Five obstacle sensors look out through a window low in the front of a delivery robot. Each needs a mount on the flat chassis plate, 1,000 mounts a year. The sensor has an M18 x 1 barrel with a 22 mm flange behind the panel that it's fixed in, and a nut of 24 mm across flats in front. Its axis is level, 41 mm above the plate. For each mount the plate has two M4 threads, 16 mm apart, on a line 17 mm behind the mount's front plane; each pair is already turned to its sensor's heading. The sensors stand 56 mm apart along a curve. A sensor weighs 18 g, and there is no load beyond vibration.

With the heading already set by the threads in the plate, one plain angle serves all five places. I laser-cut it from 2 mm 5052 aluminium and bend it once, which needs no special tool.

The upright leg is 32 mm wide and 57 mm high. Its 18.3 mm hole, 41 mm up, leaves 6.85 mm of metal at both sides and above. The nut is 27.7 mm over its corners, so it seats fully on the leg, and about 20 mm stays free to the next bracket, which is turned to another heading. The top corners are rounded to 8 mm.

The foot runs 26 mm back, with 4.5 mm holes for the two M4 screws. They go in from above before the sensor is fitted, while nothing hangs over them.

CAD program (CadQuery, mm):

```python
"""Infrared bracket."""

import cadquery as cq

slot_z = 145
clear = {3: 3.4, 4: 4.5, 5: 5.5, 6: 6.6, 8: 9}  # clearance holes
chassis_z = 100
chassis_t = 4
chassis_top = chassis_z + chassis_t
bracket_t = 2
eye_screws = (17, 16)


def pair(x, y):
    return [(x, y), (-x, y)]


def bent(length, height, t, width):
    """Sheet folded into an L, length along y and height along z, as wide as given in x."""
    return (
        cq.Workplane("YZ")
        .polyline([(0, 0), (length, 0), (length, t), (t, t), (t, height), (0, height)])
        .close()
        .extrude(width / 2, both=True)
        .edges(cq.selectors.NearestToPointSelector((0, t, t)))
        .fillet(t)
        .edges(cq.selectors.NearestToPointSelector((0, 0, 0)))
        .fillet(2 * t)
    )


bracket = (
    bent(eye_screws[0] + 9, slot_z - chassis_top + 16, bracket_t, 32)
    .edges("|Y and >Z")
    .fillet(8)
    .copyWorkplane(cq.Workplane("XY", origin=(0, 0, bracket_t)))
    .pushPoints(pair(eye_screws[1] / 2, eye_screws[0]))
    .hole(clear[4], bracket_t)
    .copyWorkplane(cq.Workplane("XZ", origin=(0, 0, slot_z - chassis_top)))
    .hole(2 * 9.15, 2 * bracket_t)
)

result = bracket
```
